Design the end closure for a 10 bar air tank, two a tank and 3,000 a year. It must also centre itself in the tank's body and back the girth weld, since nobody can reach the root from inside.

Datum: the centre of the girth seam, on the tank's axis. The body is a tube of 396 mm outside and 390 mm bore, and its square end lies 4.5 mm inboard of the datum. The weld needs a groove 9 mm wide, centred on the datum, and at the body's end as deep as its 3 mm wall. Outboard, the closure may reach 120 mm. A threaded fitting sits at its centre, with a pilot 67 mm across that needs 1 mm of play on the diameter.

ASME VIII applies, with 0.5 mm for corrosion, no radiography and service from -10 to 100 °C. The shop has no deep-drawing press.

A flat end would need plate about 19 mm thick, so I dish it: 396 mm inside crown radius, 40 mm inside knuckle radius. It stands about 99 mm beyond the datum.

In P355, at the code's cap of 138 MPa for such heads and a factor of 0.85, the knuckle needs 396.5 × 1.53 / (234.6 - 0.2) = 2.6 mm, or 3.1 mm with corrosion. I start from 4 mm, because spinning may thin it by a fifth, to 3.2 mm. Spinning needs no press, and many light passes keep the wall. The code wants a cold-formed head heat-treated if it thins by over a tenth where its surface stretches by over 5%. The knuckle, 42 mm in radius at mid-wall, stretches by 75 × 4 / 42 = 7%, so each head is stress-relieved after spinning and joggling.

The rim is joggled inward with inside radii of 8 mm, twice the thickness. The tube's end stops on the ramp, which sets the 9 mm groove. Beyond it a lip reaches 11 mm into the bore, with about 0.2 mm of play a side at its root. It tapers by 5° to 1 mm of play at the tip, so that it enters easily. It backs the weld all round.

The centre hole is 68 mm, for the pilot and its play.

The part in build123d (millimetres):

```python
"""Head."""

from math import acos, asin, cos, degrees
from build123d import *

TANK_D = 396
WALL = 3
HEAD_WALL = 4  # the knuckle needs 3.1, so spinning may thin it by a fifth
OUTER_R = TANK_D / 2
GROOVE = 9  # from the shell's end, which stops on the joggle's ramp, to the top of that ramp
JOGGLE_R = 2 * HEAD_WALL  # inside both of its bends
LIP_LENGTH, LIP_PLAY, LIP_TAPER = 10, 0.2, 5  # the taper leads the lip into the shell
JOGGLE_ANGLE = degrees(acos(1 - (WALL + LIP_PLAY) / (2 * JOGGLE_R + HEAD_WALL)))
CROWN_R = TANK_D + HEAD_WALL
KNUCKLE_R = 40 + HEAD_WALL
SKIRT = 21
CROWN_ANGLE = asin((OUTER_R - KNUCKLE_R) / (CROWN_R - KNUCKLE_R))
CROWN_CENTRE = SKIRT - (CROWN_R - KNUCKLE_R) * cos(CROWN_ANGLE)
BOSS_HOLE = 68


def head_line(inset):
    """Crown, knuckle, skirt, joggle and lip as (r, z), so far inside the head's outer face."""
    dish_angle = degrees(CROWN_ANGLE)
    with BuildLine() as line:
        crown = JernArc((0, CROWN_CENTRE + CROWN_R - inset), (1, 0), CROWN_R - inset, -dish_angle)
        knuckle = JernArc(crown @ 1, crown % 1, KNUCKLE_R - inset, dish_angle - 90)
        skirt = Line(knuckle @ 1, (OUTER_R - inset, GROOVE / 2))
        crest = JernArc(skirt @ 1, skirt % 1, JOGGLE_R + HEAD_WALL - inset, -JOGGLE_ANGLE)
        ramp = JernArc(crest @ 1, crest % 1, JOGGLE_R + inset, JOGGLE_ANGLE - LIP_TAPER)
        PolarLine(ramp @ 1, LIP_LENGTH, -90 - LIP_TAPER)
    return line.wire()


# Its lip holds back a spoonful of water, on the thick skirt and clear of the weld's root
outside, inside = head_line(0), head_line(HEAD_WALL)
with BuildPart() as head:
    with BuildSketch(Plane.XZ):
        with BuildLine():
            add([outside, inside])
            Line(outside @ 0, inside @ 0)
            Line(outside @ 1, inside @ 1)
        make_face()
    revolve(axis=Axis.Z)
    Hole(BOSS_HOLE / 2)

result = head.part
```
